This upright guides one side of a lifting carriage, from 520 mm above the floor, where a welded foot copies its section, to a top beam at 2965 mm. Measured from its front face, two welded tracks present running faces at 25 and 175 mm, and each track is 20 mm thick. A flange bearing, 117 mm square, bolts inside at 2900 mm with four M12 on a 92 mm square. The beam takes M10 bolts front and rear at 2878 and 2943 mm, 23 and 75 mm from the outer side. M12 x 1 sensors screw in 130 mm behind the front at 956, 981, 2639 and 2726 mm. M5 screws hold an air unit and two distribution boxes at 1300, 1620 and 1780 mm, each by two screws 55 and 165 mm behind the front, and two earth lugs 165 mm behind it at 620 and 1420 mm. Two more hold a cable chain's end on the rear flange at 1480 mm, 42 and 68 mm from the outer side. The carriage sweeps past 115 mm from the outer side. Its rollers, 333 mm apart in height, press on the tracks 100 mm from the outer side, and have eccentric collars with 1 mm of throw. It brings a tipping moment of 500 Nm as high as 2640 mm, and its arms, 2 m long, may drop by no more than 3 mm through this. Forty are needed a year.

The carriage has to reach into the column along its whole height, so the section must be open on one side. I fold a channel from 5 mm S235, 200 mm deep, with flanges 110 mm wide that stay 5 mm clear of the carriage. With 190 mm inside, the two 20 mm tracks leave the 150 mm that the running faces ask for.

Fore and aft its second moment is about 13 million mm⁴. The moment then stresses it to 500 000 / 133 000 = 4 MPa. It tilts by 500 000 x 2640 / (210 000 x 13.3 million) = 0.0005 rad, about 1 mm at the arms' tips.

The flanges give more than that. The rollers press on the tracks with 500 000 / 333 = 1500 N, 95 mm from the web. The web is just as thin, and turns at the fold with the flange, which trebles the give. If a track spreads the load over 700 mm of so soft a wall, the flange's edge gives by 1500 x 95² x (95 + 190) / (3 x 210 000 x 700 x 5³ / 12) = 0.8 mm. One flange gives at the upper roller and the other at the lower, so the tips sink by 1.6 / 333 x 2000 = 10 mm more. With the rollers set square, the arms would thus drop to about 11 mm below level, nearly four times the 3 mm allowed. I therefore ask the designer of the carriage's side plates to move the rollers' holes by 0.8 mm, forward for the upper rollers and rearward for the lower ones, so that the tips start 10 mm high. The eccentric collars could be set over as far, but would then have only 0.2 mm left for the tracks' tolerance. With the holes moved they keep their whole throw for that, and for trimming the tips under load. The column gives no less for all this: the full moment still lowers the tips by about 11 mm, which misses the 3 mm allowed. But they then end only about 11 - 10 = 1 mm below level. Under a smaller moment they stand higher, and with none 10 mm above level.

Laser cutting puts the web's holes in the flat plate. The sensors and small fittings screw straight into threads in the 5 mm wall. The outer corner holes end only 7.5 mm from the bend, so they are drilled after folding to stay round.

CAD program (CadQuery, mm):

```python
"""Left column."""

import cadquery as cq

SIDES = (-1, 1)
HEIGHT, HALF_WIDTH = 2970, 1200
COLUMN_W, COLUMN_D, WALL = 110, 200, 5
MID_Y = COLUMN_D / 2
COLUMN_L = HEIGHT - WALL
CORNER_BOLTS = [(x, HEIGHT - down) for x in (1125, 1177) for down in (27, 92)]
SPLICE_Z = 520  # a column is longer than the laser's table, so two lengths are butt-welded and ground flush
LIFT_RANGE = (-1500, 200)  # from buffer to buffer
CHAIN_PITCH = 15.875
SHAFT_Z = 2900
FLANGE_BOLTS = [(a, b) for a in (-46, 46) for b in (-46, 46)]
FILM_Z = 2440
ANCHOR_H = 80
ANCHOR_DROP = 25.75 * CHAIN_PITCH
ANCHOR_Z = SHAFT_Z - ANCHOR_DROP - FILM_Z
LIFT_SENSOR_Y = MID_Y + 30
END_AHEAD, LIMIT_AHEAD = (30, ANCHOR_H + 12), 5  # the top end sensor slows the lift to a creep while the anchor covers it, and stops it when the anchor has passed
LIFT_SENSOR_Z = [round(FILM_Z + ANCHOR_Z + end + way * (ANCHOR_H / 2 - ahead)) for end, way, first in zip(LIFT_RANGE, SIDES, END_AHEAD) for ahead in (first, LIMIT_AHEAD)]  # at each buffer an end sensor and, behind it, a limit sensor
UNIT_SCREWS = (-55, 55)
CARRIER_SCREWS = (-13, 13)
LIFT_CARRIER_X = -1145
LIFT_CARRIER_Z = (1480, -125)
AIR_UNIT_AT, COLUMN_SPLITTER_AT = (110, 1300), {"limits": (110, 1620), "ends": (110, 1780)}
COLUMN_EARTHS = [(165, 620), (165, 1420)]
CLEAR = {3: 3.4, 4: 4.5, 5: 5.5, 6: 6.6, 8: 9, 10: 11, 12: 13.5, 16: 16.5}


def column_length(start, end):
    """A folded channel with its web along x, outer face on y = 0. In this left column x points to the front and is 0 at the middle of the depth, 100 mm behind the front face; y points to the carriage, and z counts from the floor."""
    inside = (
        cq.Workplane("XY", origin=(0, WALL, start))
        .box(COLUMN_D - 2 * WALL, COLUMN_W, end - start, centered=(True, False, False))
        .edges("|Z and <Y").fillet(WALL)
    )
    return (
        cq.Workplane("XY", origin=(0, 0, start))
        .box(COLUMN_D, COLUMN_W, end - start, centered=(True, False, False))
        .edges("|Z and <Y").fillet(2 * WALL)
        .cut(inside)
    )


def web_holes(d, points):
    """Cutters through the web at points (x, z)."""
    return cq.Workplane("XZ").pushPoints(points).circle(d / 2).extrude(-WALL)


corner_holes = (
    cq.Workplane("YZ")
    .pushPoints([(HALF_WIDTH - x, z) for x, z in CORNER_BOLTS])
    .circle(CLEAR[10] / 2)
    .extrude(MID_Y, both=True)
)
carrier_holes = (
    cq.Workplane("YZ", origin=(-MID_Y, 0, 0))
    .pushPoints([(HALF_WIDTH + LIFT_CARRIER_X + d, LIFT_CARRIER_Z[0]) for d in CARRIER_SCREWS])
    .circle(5 / 2)
    .extrude(WALL)
)

channel = (
    column_length(SPLICE_Z, COLUMN_L)
    .cut(corner_holes)
    .cut(web_holes(CLEAR[12], [(a, SHAFT_Z + b) for a, b in FLANGE_BOLTS]))
    # for sensors, air unit and cable chain
    .cut(web_holes(12, [(MID_Y - LIFT_SENSOR_Y, z) for z in LIFT_SENSOR_Z]))
    .cut(web_holes(5, [(MID_Y - y + d, z) for y, z in (AIR_UNIT_AT, *COLUMN_SPLITTER_AT.values()) for d in UNIT_SCREWS]))
    .cut(web_holes(5, [(MID_Y - y, z) for y, z in COLUMN_EARTHS]))
    .cut(carrier_holes)
)

result = channel
```
